We need the floor of the dry electronics bay in a drone's fuselage, 150 a year. It carries the boards and takes heat from the sealed units, about 25 W from computer and radio.

Datum: centre line, front of the bay; y runs aft. Two 1.2 mm side webs stand 140 mm apart. Each has slots 20.2 long and 1.4 high at y = 27.9, 197.9 and 367.9. The front wall stands on the floor at y = 0; the rear wall's face is at y = 395.8.

On the floor:
- power board: M3 standoffs with 4.2 shanks at x ±55, y 265 and 365
- computer (x ±44, y 132), radio (±44, 55), servo supplies (±54, 185 and 233): M3 press nuts with 4.2 shanks
- flight controller: rubber mounts with M3 threads at x ±33, y 179 and 239, screwed from below
- cable entry: body 119.7 × 15.7, centred at y = 384, with a flange 3 mm wider all round

Rain reaches the underside.

The floor has to close the bay, locate itself between the webs and spread heat, so one flat plate does all three. I cut it by laser from 1.2 mm 6061-T6. That thickness enters the 1.4 mm slots with 0.2 mm of play, and aluminium carries the heat out to the webs.

The nuts and the rain decide the alloy. 7075-T6 has about 87 HRB, while steel press nuts and standoffs are meant for sheet of up to about 80 and stainless ones for up to 70, so they may not hold. Left bare, it also pits where rain reaches the underside. 6061-T6, at about 60 HRB, takes the nuts and standoffs, and it stands rain and conducts heat better.

The plate is 140 × 395.8 mm and fills the bay from wall to wall. Three tabs a side, 20 mm wide, pass through the webs and stand 2 mm proud. Their ends taper to 16 mm, so that they find their slots when a web is pushed on.

Twelve 4.2 mm holes take the standoffs and press nuts, and four of 3.4 mm clear the screws of the rubber mounts. The cable entry gets a 120 × 16 mm window with 3 mm corners. It leaves 3.8 mm of plate behind it, enough for the entry's flange to seat all round.

The model, in FreeCAD:

```python
"""Avionics tray. Floor of the dry bay, and heat sink of the units on it.
The origin is the middle of its underside, 197.9 behind the front of the bay. The bay's ends and the places of the units
are counted from the aircraft's nose, where the bay begins at 513."""

import FreeCAD as App
import Part
from FreeCAD import Vector

SIDES = (1, -1)  # left, right
CLEAR = {3: 3.4, 4: 4.5, 5: 5.5}
plate = 1.2  # 6061-T6, bare: it stands rain, and is soft enough for the press nuts and standoffs
inner = 70  # half of the room between the webs
tab = 20
tab_lead = 2
dry_bay = (513, 908.8)  # between the batteries: closed by the webs, two walls, the avionics tray, the deck and the wing's saddle
avionics_y = sum(dry_bay) / 2
avionics_tabs = (-170, 0, 170)
entry_window = (120, 16)
rear_entry_y = 897
clinch_d = 4.2
power_y = 828
power_holes = (110, 100)
pilot_y = 722
pilot_holes = (66, 60)
servo_supply_x = 54
servo_supply_holes = [(0, 24), (0, -24)]
computer_y, computer_holes = 630, [(44, 15), (-44, 15)]
radio_y, radio_holes = 550, [(44, 18), (-44, 18)]


def grid(width, length, x=0.0, y=0.0):
    """The four corners of a rectangle about x, y."""
    return [(x + i * width / 2, y + j * length / 2) for i in SIDES for j in SIDES]


def mirrored(points):
    """A half outline on +x, and its other half."""
    return [*points, *[(-x, y) for x, y in reversed(points) if x]]


def tabbed(length, tabs, centre=0.0):
    """A plate between the webs. Its tabs are led through them by their tapered ends, and bonded."""
    through = inner + plate
    shape = Part.makeBox(2 * inner, length, plate, Vector(-inner, centre - length / 2, 0))
    outline = mirrored([(through, -tab / 2), (through + tab_lead, tab_lead - tab / 2), (through + tab_lead, tab / 2 - tab_lead), (through, tab / 2)])
    strips = []
    for t in tabs:
        points = [Vector(x, y + t, 0) for x, y in outline]
        strips.append(Part.Face(Part.makePolygon(points + points[:1])).extrude(Vector(0, 0, plate)))
    return shape.multiFuse(strips).removeSplitter()


def hole(diameter, x, y):
    """A cutter through the plate, at x and y from the nose."""
    return Part.makeCylinder(diameter / 2, plate + 2, Vector(x, y - avionics_y, -1))


power_posts = grid(*power_holes, 0, power_y)
pilot_posts = grid(*pilot_holes, 0, pilot_y)
servo_supplies = [(s * servo_supply_x, pilot_y) for s in SIDES]
unit_screws = [(at[0] + x, at[1] + y) for at, holes in (((0, computer_y), computer_holes), ((0, radio_y), radio_holes), *[(at, servo_supply_holes) for at in servo_supplies]) for x, y in holes]

window = Part.makeBox(*entry_window, plate + 2, Vector(-entry_window[0] / 2, rear_entry_y - avionics_y - entry_window[1] / 2, -1))
window = window.makeFillet(3, [e for e in window.Edges if e.BoundBox.ZLength > plate])

cutters = [hole(clinch_d, x, y) for x, y in power_posts + unit_screws]
cutters += [hole(CLEAR[3], x, y) for x, y in pilot_posts]
cutters.append(window)

tray = tabbed(dry_bay[1] - dry_bay[0], avionics_tabs)
result = tray.cut(cutters)
Part.show(result)
```
